- Back cover of a small camera head with a touch screen; pupils handle it daily.
- Datum: middle of the circuit board's back face.
- Board: 57 x 35.8 x 1. Its front face carries sockets that open at both short ends, and a plate stands 5 in front of it. On the long edges the front is free of parts round x ±12.
- Behind the board: a module 3.3 high, then a screen 48 x 34.6 x 2.2, then its glass, 41 x 30 x 1.1, which must stay open to fingers.
- The board must be held without further screws, and the cover must come off again.
- 3,000 a year.

Snaps, a framed window and a thin wall all round make this a moulded part; ABS flexes enough for the catches. The wall is 1.2, with 1° of draft.

The rim ends level with the board's front face, so the sockets at the short ends need no openings. The floor lies 5.6 behind the board, 0.1 clear of the screen. A 42 x 31 window leaves 0.5 round the glass, which sits 0.2 below the back.

The board rests on four ribs. Four catches, on tabs above the rim at x ±12, reach 0.55 over its long edges with 0.25 of play.

Catches are undercuts. Instead of slides, pins in the mould come through the back and form their undersides, which leaves four small openings round the screen. The price is that these pins shut off against steel at only 0.6°, so those faces will wear first and need watching.

The part in FreeCAD (millimetres):

```python
"""Rear shell."""

import math

import FreeCAD as App
import Part
from FreeCAD import Vector

CAMERA_L = 57
CAMERA_T = 1
CORE_H = 3.3
SCREEN = (48, 34.6, 2.2)
SCREEN_WINDOW = (42, 31)
SHELL_L, SHELL_W, SHELL_R, SHELL_WALL, SHELL_RIM, SHELL_DRAFT = 60, 38.7, 2.4, 1.2, CAMERA_T, 1
SHELL_FLOOR = -CORE_H - SCREEN[2] - 0.1
SHELL_BACK = SHELL_FLOOR - SHELL_WALL
BARB_X, BARB_W, BARB_OUT, BARB_Z, BARB_TOP, RIB_Y = 12, 5, 0.8, CAMERA_T + 0.25, CAMERA_T + 1.3, 12  # catches and ribs


def row(count, pitch):
    return [(k - (count - 1) / 2) * pitch for k in range(count)]


BARBS = [App.Placement(Vector(x, 0, 0), App.Rotation(Vector(0, 0, 1), turn)) for x in row(2, 2 * BARB_X) for turn in (0, 180)]


def outline(length, width, radius, z):
    """A centred rectangle at height z, with round corners if it has a radius."""
    x, y = length / 2 - radius, width / 2 - radius
    corners = [(x, y), (-x, y), (-x, -y), (x, -y)]
    if radius == 0:
        return Part.makePolygon([Vector(cx, cy, z) for cx, cy in corners + corners[:1]])
    arcs = [Part.makeCircle(radius, Vector(cx, cy, z), Vector(0, 0, 1), 90 * k, 90 * k + 90)
            for k, (cx, cy) in enumerate(corners)]
    edges = []
    for k, arc in enumerate(arcs):
        following = arcs[(k + 1) % 4]
        edges += [arc, Part.makeLine(arc.Vertexes[-1].Point, following.Vertexes[0].Point)]
    return Part.Wire(edges)


def tapered(length, width, radius, top, bottom, taper):
    """A block that narrows by the taper angle from top down to bottom."""
    grow = -(top - bottom) * math.tan(math.radians(taper))
    low_radius = radius + grow if radius else 0
    return Part.makeLoft([outline(length, width, radius, top),
                          outline(length + 2 * grow, width + 2 * grow, low_radius, bottom)], True, True)


def barb_windows():
    """The openings behind the shell's four catches."""
    wall = SHELL_W / 2 - SHELL_WALL
    depth = BARB_OUT + 0.25
    window = tapered(BARB_W + 0.4, depth, 0, BARB_Z, SHELL_BACK, -0.6)
    window.translate(Vector(0, wall - depth / 2, 0))
    return [window.transformed(place.toMatrix()) for place in BARBS]


wall = SHELL_W / 2 - SHELL_WALL
shell = tapered(SHELL_L, SHELL_W, SHELL_R, SHELL_RIM, SHELL_BACK, SHELL_DRAFT)
shell = shell.makeFillet(0.7, [e for e in shell.Edges if abs(e.CenterOfMass.z - SHELL_BACK) < 0.01])
shell = shell.cut(tapered(SHELL_L - 2 * SHELL_WALL, SHELL_W - 2 * SHELL_WALL, SHELL_R - SHELL_WALL,
                          SHELL_RIM, SHELL_FLOOR, SHELL_DRAFT))
shell = shell.makeFillet(0.4, [e for e in shell.Edges if abs(e.CenterOfMass.z - SHELL_FLOOR) < 0.01])
shell = shell.cut(tapered(*SCREEN_WINDOW, 1, SHELL_FLOOR, SHELL_BACK, -15))

# ribs that the board lies on
rib = tapered(2.5, 0.9, 0, 0, SHELL_FLOOR, -0.6)
ribs = [rib.translated(Vector(x, y, 0)) for x in row(2, CAMERA_L - 1.5) for y in row(2, 2 * RIB_Y)]
shell = shell.multiFuse(ribs).removeSplitter()

# a catch on a tab that stands above the rim
profile = [(wall, SHELL_RIM), (SHELL_W / 2, SHELL_RIM), (SHELL_W / 2 - 0.1, BARB_TOP), (wall - 0.05, BARB_TOP), (wall - BARB_OUT, BARB_Z + 0.1), (wall - BARB_OUT, BARB_Z),
           (wall, BARB_Z)]
points = [Vector(-BARB_W / 2, y, z) for y, z in profile]
barb = Part.Face(Part.makePolygon(points + points[:1])).extrude(Vector(BARB_W, 0, 0))
shell = shell.multiFuse([barb.transformed(place.toMatrix()) for place in BARBS]).removeSplitter()
for window in barb_windows():
    shell = shell.cut(window)

result = shell.removeSplitter()
Part.show(result)
```
